Inside each welded track frame of a 19 t crawler, a recoil spring pushes the front idler forward. This part is what the spring's rear end pushes against. Twenty a year.

Heights are from the ground, widths from the frame's middle.

- The frame is a box, 480 wide inside, with its top plate's underside at 570.
- Its floor is two flanges with their upper faces at 290; between them it is open for 115 each side of the middle.
- Track rollers, 192 across their flanges, turn in that opening and reach up to 321. The nearest has its axle 125 behind the spring unit's end.
- The spring unit ends in a plate 260 wide and 150 high, centred at 480, with M16 threads 25 deep at ±105.
- Push: up to 170 kN, when the track pulls its hardest in reverse.
- Mud and water get in from below.

The push has to get from the middle of a hollow box into its walls, so a plate right across it is the direct way. It is 20 mm S355, which welds readily to the frame, laser-cut to 480 x 280.

It is welded to both sides and to the top plate. Those edges are 2 x 280 + 480 = 1040 long, so the push shears the plate with 170 kN / (1040 x 20) = 8 MPa. Bending between the spring's end plate and the welds is the harder case, and is still to be tested.

Two holes of 17.5 at ±105 take M16 bolts from behind. With bolts 40 long, 20 of thread engage in the spring unit. They only hold it in place, as the load presses it against the wall.

The lower edge stands on the flanges, and is cut back to 345 over the open middle, with corners of 15.

The part in FreeCAD (millimetres):

```python
"""Spring wall."""

import FreeCAD as App
import Part
from FreeCAD import Vector

WALL_T = 15  # the frame's sides
HEAVY_T = 20  # this wall
LUG_T = 25  # the frame's flanges
CLEAR = {3: 3.4, 4: 4.5, 6: 6.6, 8: 9, 10: 11, 12: 13.5, 16: 17.5, 20: 22}
SHOE_T = 12
GROUSER_H = 45
LINK_BELOW = 40
LINK_RAIL = 48
PIN_Z = GROUSER_H + SHOE_T + LINK_BELOW
AXLE_Z = 480
ROLLER_R = 80
ROLLER_Z = PIN_Z + LINK_RAIL + ROLLER_R
ROLLER_SEAT = 40
FRAME_HALF, FRAME_GAP = 255, 115  # from the track's middle to the frame's faces, and to its flanges
FRAME_TOP = 570
FLANGE_Z = ROLLER_Z + ROLLER_SEAT
FRAME_LOW, ROLLER_ARCH = FLANGE_Z + LUG_T, 345
YOKE_BOLT = 105


def arched(half, bottom, top):
    """A plate across the frame that clears the rollers."""
    wall = Part.makeBox(2 * half, top - bottom, HEAVY_T, Vector(-half, bottom, 0))
    arch = Part.makeBox(2 * FRAME_GAP, ROLLER_ARCH - bottom, HEAVY_T, Vector(-FRAME_GAP, bottom, 0))
    wall = wall.cut(arch)
    corners = [
        e for e in wall.Edges
        if abs(e.CenterOfMass.y - ROLLER_ARCH) < 0.01 and abs(e.CenterOfMass.z - HEAVY_T / 2) < 0.01
    ]
    return wall.makeFillet(15, corners)


plate = arched(FRAME_HALF - WALL_T, FRAME_LOW, FRAME_TOP)
for x in (-YOKE_BOLT, YOKE_BOLT):
    plate = plate.cut(Part.makeCylinder(CLEAR[16] / 2, HEAVY_T, Vector(x, AXLE_Z, 0)))

result = plate
Part.show(result)
```
